Our pool cleaner floats: empty of ballast, it is pushed up with about 1.5 N. To keep its jet from tipping it, it must sit on the floor with at least 3 N. Please design the weights.

They go in two closed, dry cells moulded in the tray, three alike in each, so 300,000 a year. The cells will be drawn round your piece with 0.3 mm of play. Each place offers 45 × 65 mm of flat floor and 20 mm of height for the stack. The cells' volume counts as displaced water already, so the full weight in air works for you. A lid with small pips holds the stack down. Assembly drops the weights in by hand.

Lifting the cleaner's balance from −1.5 N to at least +3 N takes 4.5 N, or 77 g from each of six pieces. Steel is dense enough for the room: a plate of 36 × 56 × 6 mm weighs 12.0 cm³ × 7.85 = 94 g. Six give 5.5 N, so the cleaner presses on the floor with 4 N.

Three plates stack to 18 mm, inside the 20 mm allowed. A single 18 mm block would be too thick to blank cleanly, whereas 6 mm S235 strip comes off a press in one stroke, which suits 300,000 a year.

The corners have a 5 mm radius, so the plate drops in without catching and the moulded cell has no sharp corners. There are no holes and no top or bottom, so it cannot be put in wrongly. The cell is dry; tumbling and zinc plating are enough against rust in storage.

CAD program (FreeCAD, mm):

```python
"""Ballast. Without its six plates the cleaner floats; with them it weighs 4 N in water, enough to keep the jet from tipping it."""

import FreeCAD as App
import Part
from FreeCAD import Vector

BALLAST_W, BALLAST_L, BALLAST_T, BALLAST_CORNER = 36, 56, 6, 5

plate = Part.makeBox(BALLAST_W, BALLAST_L, BALLAST_T, Vector(-BALLAST_W / 2, -BALLAST_L / 2, 0))
corners = [
    e for e in plate.Edges
    if abs(e.Vertexes[0].X - e.Vertexes[1].X) < 1e-6 and abs(e.Vertexes[0].Y - e.Vertexes[1].Y) < 1e-6
]
plate = plate.makeFillet(BALLAST_CORNER, corners)

result = plate
Part.show(result)
```
